The outer wall of a round countertop slow cooker, clamped upright between a liner's rim above and a bottom pan below. Heights are from its lower edge; angles run anticlockwise from above, with the front at 270°.

- Distance between the clamping faces: 163 mm.
- Pan: a dam of 108.6 mm outside radius stands 4 mm up inside. Liner: a skirt of 111.8 mm inside radius hangs 6 mm down outside.
- Both have a key 17 mm wide at the edge, 3.5 mm high, with 20° flanks, centred 6.3 mm from the rear centreline, toward 0°.
- Handles, curved to 110 mm radius: 3.5 mm screws at 115 mm, 14.5° each side of 0° and 180°.
- Knob hub, 11.5 mm: 270°, 41 mm; M3 switch screws 9.5 mm above and below.
- Cord bushing for a 12.7 × 11.4 mm double-D hole: 65°, 33 mm; pull 156 N.
- M4 earth screw: 80°, 14 mm.
- 500,000 a year.

The wall is a plain tube with holes, so it starts as flat strip: DC01 steel, 0.7 mm thick, pierced and notched in a progressive die, then rolled, seamed and painted. Drawing a cup this deep would need a blank of twice its diameter, and the floor would be scrap.

A lock seam at the back needs no weld. Its two hems hook together, and a 25° joggle sets the inner one inward so that the outside stays round. The seam is four layers, almost 3 mm, and would foul the pan's dam. Both its ends are therefore notched away, 4.5 mm deep, and the same notches take the keys with 0.3 mm of play on each flank.

The cord's pull sets the gauge. I estimate that 156 N bends the sheet round the bushing slightly past first yield, so it should hold but may keep a small set; this has to be tested.

The part in CadQuery (millimetres):

```python
"""Shell."""

from math import cos, radians, sin, tan
import cadquery as cq

SHELL_R, SHELL_H = 110, 163
SHELL_T, SHELL_Z = 0.7, 17
SHELL_IN = SHELL_R - SHELL_T
HEM_R, HEM_LEG, SEAM_FLAT, SEAM_ARC, JOGGLE, JOGGLE_R = 0.4, 4, 5.5, 6.5, 25, 0.7  # lock seam at the back
CORD_AT = 65
CORD_Z = 50
CORD_HOLE = 12.7
CORD_FLATS = 11.4
STUD_AT, STUD_Z = 80, 31  # the shell's earth stud
M3_HOLE, M4_HOLE, TAPPING_HOLE = 3.4, 4.5, 4  # clearance holes
KEY_X, KEY_W, KEY_H, KEY_FLANK, KEY_R, KEY_PLAY, NOTCH_H = 6.3, 17, 3.5, 20, 1.6, 0.3, 4.5  # the pan's and liner's keys, and the notches that take them
HANDLE_Z = 132
HANDLE_SCREW_AT = 14.5
KNOB_AT = 270
KNOB_Z = 58
HUB_HOLE = 13
POST_AT = 9.5


def polar(r, angle, z=0):
    return cq.Vector(r * cos(radians(angle)), r * sin(radians(angle)), z)


def facing(r, angle, z):
    """A place on the wall: z points outward, y up."""
    return cq.Workplane(cq.Plane(polar(r, angle, z), xDir=polar(1, angle + 90), normal=polar(1, angle)))


def folded(start, heading, folds, t):
    """The middle line of a strip: a number is a flat, (angle, inside radius) a bend, positive to the left.

    Each fold gives the point and heading at its start, middle and end.
    """
    at, places = cq.Vector(*start), []
    for fold in folds:
        if isinstance(fold, tuple):
            angle, r = fold[0], (fold[1] + t / 2) * (1 if fold[0] > 0 else -1)
            centre = at + polar(r, heading + 90)
            places.append([(centre + polar(r, heading - 90 + a), heading + a) for a in (0, angle / 2, angle)])
        else:
            places.append([(at + polar(d, heading), heading) for d in (0, fold / 2, fold)])
        at, heading = places[-1][-1]
    return places


def sheet(places, t):
    """The section of a sheet of thickness t about a smooth middle line."""
    left, right = [
        [[at + polar(d, heading + 90) for at, heading in fold] for fold in places] for d in (t / 2, -t / 2)
    ]
    bends = [fold[0][1] != fold[-1][1] for fold in places]
    back = [fold[::-1] for fold in reversed(right)]

    outline = cq.Workplane("XY").moveTo(left[0][0].x, left[0][0].y)
    for (_, middle, end), bend in zip(left, bends):
        outline = outline.threePointArc(middle, end) if bend else outline.lineTo(end.x, end.y)
    outline = outline.lineTo(back[0][0].x, back[0][0].y)
    for (_, middle, end), bend in zip(back, reversed(bends)):
        outline = outline.threePointArc(middle, end) if bend else outline.lineTo(end.x, end.y)
    return outline.close()


SHELL_MID, LAYER = SHELL_R - SHELL_T / 2, HEM_R + SHELL_T / 2
SHELL_START = (SEAM_FLAT - HEM_LEG, SHELL_MID - 2 * LAYER)
SHELL_WRAP = [HEM_LEG, (180, HEM_R), SEAM_FLAT, (360 - SEAM_ARC, SHELL_IN), 1, (JOGGLE + SEAM_ARC, JOGGLE_R)]
NO_SLANT = folded(SHELL_START, 0, [*SHELL_WRAP, (-JOGGLE, JOGGLE_R)], SHELL_T)[-1][-1][0]
JOGGLE_SLANT = (NO_SLANT.y - SHELL_MID + 3 * LAYER) / sin(radians(JOGGLE))
SEAM_BASE = NO_SLANT.x - JOGGLE_SLANT * cos(radians(JOGGLE)) - SHELL_START[0] + SHELL_T
SHELL_FOLDS = [*SHELL_WRAP, JOGGLE_SLANT, (-JOGGLE, JOGGLE_R), SEAM_BASE, (-180, HEM_R), HEM_LEG]
HANDLE_SCREWS = [side + turn for side in (0, 180) for turn in (-HANDLE_SCREW_AT, HANDLE_SCREW_AT)]
SHELL_HOLES = [  # degrees from +x, height above the countertop (SHELL_Z below the lower edge), diameter
    (KNOB_AT, KNOB_Z, HUB_HOLE),
    (STUD_AT, STUD_Z, M4_HOLE),
    *[(KNOB_AT, KNOB_Z + up, M3_HOLE) for up in (-POST_AT, POST_AT)],
    *[(angle, HANDLE_Z, TAPPING_HOLE) for angle in HANDLE_SCREWS],
]

# the notch for a key across the seam, on the shell's lower edge at z = 0
half = KEY_W / 2 + KEY_PLAY / cos(radians(KEY_FLANK))
low = half + KEY_H * tan(radians(KEY_FLANK))
high = half - NOTCH_H * tan(radians(KEY_FLANK))
notch = (
    cq.Workplane("XZ", origin=(KEY_X, 0, 0))
    .polyline([(-low, -KEY_H), (low, -KEY_H), (high, NOTCH_H), (-high, NOTCH_H)])
    .close()
    .extrude(-(SHELL_R + 10))
    .edges("|Y")
    .edges(">Z")
    .fillet(KEY_R + KEY_PLAY)
)

shell = (
    sheet(folded(SHELL_START, 0, SHELL_FOLDS, SHELL_T), SHELL_T)
    .extrude(SHELL_H)
    .cut(notch)
    .cut(notch.mirror("XY", (0, 0, SHELL_H / 2)))
)
for angle, z, d in SHELL_HOLES:
    shell = shell.cut(facing(SHELL_R, angle, z - SHELL_Z).circle(d / 2).extrude(2, both=True))

cord = facing(SHELL_R, CORD_AT, CORD_Z - SHELL_Z)
cord_hole = cord.circle(CORD_HOLE / 2).extrude(2, both=True)
cord_flats = facing(SHELL_R, CORD_AT, CORD_Z - SHELL_Z).box(2 * CORD_HOLE, CORD_FLATS, 4)
shell = shell.cut(cord_hole.intersect(cord_flats))

result = shell
```
